- Closes a drone's camera ball and carries its free pivot. 60 a year.
- Datum: the ball's centre, x left, y aft, z up. The pivot is the x axis.
- The cup that it closes ends at x −25. It is a sphere of radius 58 outside and 56 inside, flattened in front at y −49 outside and y −46 inside, with two screw bosses at z ±41.
- Seal: a ring of sponge 2 mm thick round the rim, to be squeezed to 1.3 mm.
- The camera block inside reaches x −24. Its 2 mm cable leaves along the pivot.
- Pivot: a metal sleeve with an 8 mm bore, from x −36.5 to −42.5, carries the bearing.
- The fixed arm's face is at x −36. A 26.2 mm bore in it, about the pivot, takes the bearing and its seat.
- Load at the pivot: about 20 N in a hard landing.
- Used in rain, and opened for repairs.

The lid must seat hard on the cup and still squeeze a soft seal by a set amount. So a raised shoulder bears on the cup's bosses at x −25, and the rim round it stands 1.3 mm back. However tight the screws are, the sponge stays at 1.3 mm.

A thin ring, 2 mm high, enters the cup with 0.2 mm of play on the radius and centres the pivot. The screw heads sit in counterbores, with 6 mm of nylon under them.

The outside ends flat at x −35, 1 mm clear of the arm. From there a 13 mm collar steps out to x −36.5 and sets the sleeve's place. The journal is 7.8 mm thick and 6 long, with 0.1 mm all round for the bond. A 4.5 mm hole passes the cable and leaves a wall of 1.65 mm; 20 N stresses that by less than 2 MPa.

Powder-printed PA12 gives all of this in one piece. A recess of 68 mm, 7 deep, saves weight.

The sponge alone wouldn't keep the rain out: both 3.4 mm screw holes lie inside its ring, and the cable's hole is open by 1.25 mm all round. So the screw heads are bedded in neutral-cure silicone, afresh after each opening, and the cable's hole is filled with it over the 3 mm next to the recess. This filling cures for a day before the lid goes on. Further out the cable stays free to twist.

The silicone ties the cable to the lid, and the camera block is only 8 mm from the recess's floor. So the cable's designer is asked for a turn 40 mm across, which is laid in the recess. Its 125 mm of slack lets the lid come off for repairs. The recess has room for it: where the turn crosses itself, two cables take 4 of the 8 mm. But the cable is still drawn straight. Until it has this turn, its hole can't be filled in this way, and the ball must stay out of the rain.

The model, in CadQuery:

```python
"""Ball lid."""

import math
import cadquery as cq

SLIP = 0.1  # round a bonded tube or tenon
BALL_R = 58
BALL_WALL = 2
DRUM_HALF = 35
LID_X = -25
FACE_Y = -49
FACE_T = 3
LID_SCREW_Z = 41
GASKET_GAP = 1.3
PIVOT = (10, 22, 6)
PIVOT_X = 36.5
PIVOT_SLEEVES = (8, 26)
TAPPING_GRIP = 6
DUCT_D = 4.5
CLEAR = {2.5: 2.9, 3: 3.4, 4: 4.5, 5: 5.5, 6: 6.6}  # holes for screws
HEAD_ROOM = 6.4


def slab(x=(-200, 200), y=(-200, 200), z=(-200, 200)):
    """A box between those limits."""
    return cq.Workplane("XY").box(x[1] - x[0], y[1] - y[0], z[1] - z[0], centered=False).translate((x[0], y[0], z[0]))


def level(x):
    """A workplane across the tilt axis."""
    return cq.Workplane("YZ", origin=(x, 0, 0))


def drum(x0, x1):
    return cq.Workplane("YZ").sphere(BALL_R).intersect(slab((x0, x1), (FACE_Y, 100)))


def pilot_radius():
    return math.sqrt((BALL_R - BALL_WALL) ** 2 - LID_X ** 2) - 2 * SLIP


def lid_shoulder():
    return level(LID_X).circle(pilot_radius()).extrude(-GASKET_GAP).intersect(slab(y=(FACE_Y + FACE_T, 100)))


def screw_ways(seat, holes, d=CLEAR[3]):
    """Holes and counterbores for screws whose heads bear on the seat."""
    heads = level(seat).pushPoints(holes).circle(HEAD_ROOM / 2).extrude(-50)
    return heads.union(level(seat).pushPoints(holes).circle(d / 2).extrude(8))


rim = pilot_radius()
pilot = level(LID_X).circle(rim).circle(rim - BALL_WALL).extrude(2).intersect(slab(y=(FACE_Y + 2 * FACE_T, 100)))

lid = (
    drum(-DRUM_HALF, LID_X - GASKET_GAP)
    .union(lid_shoulder())
    .cut(level(LID_X).circle(68 / 2).extrude(-7))  # it has room for a turn of the cable
    .union(pilot)
    .union(level(-DRUM_HALF).circle((PIVOT[0] + 3) / 2).extrude(DRUM_HALF - PIVOT_X))
    .union(level(-PIVOT_X).circle((PIVOT_SLEEVES[0] - 2 * SLIP) / 2).extrude(-PIVOT[2]))
    .faces("<X").edges().chamfer(0.5)
    .cut(level(0).circle(DUCT_D / 2).extrude(-100))  # filled with silicone round the cable, over the 3 mm next to the recess
    .cut(screw_ways(LID_X - TAPPING_GRIP, [(0, -LID_SCREW_Z), (0, LID_SCREW_Z)]))  # the heads are bedded in silicone
)

result = lid
```
